- Gear on the second axis of a servo's train. It drives a 36-tooth wheel, module 0.4, 20°, shift -0.4, 9 mm away, at 4:1.
- Datum: 0.1 mm above the lower bush. The driven wheel's face spans z 3.1 to 5.6.
- Support: two brass bushes, bore 2 mm and 2 mm long, at z -2.1 to -0.1 and z 5.9 to 7.9. Both are blind at the far end.
- Torque comes from a coaxial wheel whose hub is 2.6 mm thick, at z 0 to 2.6, fixed for good.
- At stall 0.2 N m, with 104 N at the driven teeth; 680 rpm; greased.
- 100,000 a year.

Nine teeth give the 4:1, and at module 0.4 their roots are only 2.9 mm across. A bore for a 2 mm pin would leave 0.46 mm of steel under teeth that carry 104 N. So pinion and shaft are one piece, turned from 16MnCr5, hobbed, then case-hardened.

The toothed body is 5.8 mm long and has 0.1 mm of play to each bush. Its lower 2.6 mm is topped at the pitch circle, 3.6 mm across, and enters a toothed hole in the driving wheel's hub. The full-height teeth above reach z 5.5, where their end chamfer starts, and cover the driven wheel's face but for its top 0.1 mm.

A journal 1.9 mm long stands at each end, ground to 1.99 mm after hardening. The upper takes about 80 N at stall, on 1.2 mm of length between the chamfers: 80 / (1.99 x 1.2) = 34 MPa on the brass. Chamfers on both ends help them into the blind bushes.

CAD program (FreeCAD, mm):

```python
"""Second pinion. Cut on its own shaft, which runs in a bush at each end"""

import math
import FreeCAD as App
import Part
from FreeCAD import Vector

LEAD_IN = 0.3
STAGES = [(9, 48, 0.3), (11, 49, 0.3), (9, 36, 0.4), (10, 34, 0.5)]
PRESSURE_ANGLE, SHIFT, TOPPING = 20, 0.4, 0.05  # pinions are shifted out and topped, wheels shifted in
BACKLASH = [0.02, 0.02, 0.02, 0.015]  # off each gear of a stage; its centres may close by 0.04
PINION_2_L = 5.8
JOURNAL_L = 1.9
HAT_ROOF = 2.6
PIN_D = 2
PIN_PLAY = 0.01


def turned(corners):
    """A body of revolution about Z, from corners (radius, z)."""
    # drawn on the -X side, so that the seam falls in a gap between teeth
    points = [Vector(-r, 0, z) for r, z in corners]
    profile = Part.Face(Part.makePolygon(points + points[:1]))
    return profile.revolve(Vector(0, 0, 0), Vector(0, 0, 1), 360)


def polar(radius, angle):
    return Vector(radius * math.cos(angle), radius * math.sin(angle), 0)


class Teeth:
    """Involute teeth, the first one centred on +X."""

    def __init__(self, count, module, shift, backlash, topping=0):
        self.count, self.module, self.shift, self.backlash = count, module, shift, backlash
        self.pitch_r = count * module / 2
        self.base_r = self.pitch_r * math.cos(math.radians(PRESSURE_ANGLE))
        self.tip_r = self.pitch_r + (1 + shift - topping) * module
        self.root_r = self.pitch_r - (1.25 - shift) * module
        self.foot_r = max(self.base_r, self.root_r + 0.25 * module)

    def half(self, radius):
        """Half the angle that a tooth covers at this radius."""
        angle, local = math.radians(PRESSURE_ANGLE), math.acos(min(self.base_r / radius, 1))
        thickness = self.module * (math.pi / 2 + 2 * self.shift * math.tan(angle)) - self.backlash
        return thickness / (2 * self.pitch_r) + math.tan(angle) - angle - math.tan(local) + local

    def outline(self):
        radii = [self.foot_r + (self.tip_r - self.foot_r) * (k / 4) ** 1.5 for k in range(5)]
        step = 2 * math.pi / self.count
        edges = []
        for at in (k * step for k in range(self.count)):
            rising = [polar(r, at - self.half(r)) for r in radii]
            falling = [polar(r, at + self.half(r)) for r in reversed(radii)]
            following = polar(self.foot_r, at + step - self.half(self.foot_r))
            for flank, middle, end in (
                (rising, polar(self.tip_r, at), falling[0]),
                (falling, polar(self.root_r, at + step / 2), following),
            ):
                curve = Part.BSplineCurve()
                curve.interpolate(flank)
                edges.append(curve.toShape())
                edges.append(Part.Arc(flank[-1], middle, end).toShape())
        return Part.Face(Part.Wire(edges))


PINIONS = [Teeth(pinion, module, SHIFT, backlash, TOPPING) for (pinion, _, module), backlash in zip(STAGES, BACKLASH)]


def pinion(teeth, length, stub_l):
    """A pinion whose teeth, topped at the pitch circle, run on into its wheel; both ends lead in"""
    pitch, outside = teeth.pitch_r, teeth.tip_r + 0.1
    corners = [
        (0, 0),
        (pitch - LEAD_IN, 0),
        (pitch, LEAD_IN),
        (pitch, stub_l),
        (outside, stub_l),
        (outside, length - LEAD_IN - 0.1),
        (teeth.tip_r - LEAD_IN, length),
        (0, length),
    ]
    return teeth.outline().extrude(Vector(0, 0, length)).common(turned(corners))


def make_pin(diameter, length):
    pin = Part.makeCylinder(diameter / 2, length)
    return pin.makeChamfer(LEAD_IN, [e for e in pin.Edges if isinstance(e.Curve, Part.Circle)])


gear = pinion(PINIONS[2], PINION_2_L, HAT_ROOF)
pin = make_pin(PIN_D - PIN_PLAY, PINION_2_L + 2 * JOURNAL_L).translated(Vector(0, 0, -JOURNAL_L))

result = gear.fuse(pin).removeSplitter()
Part.show(result)
```
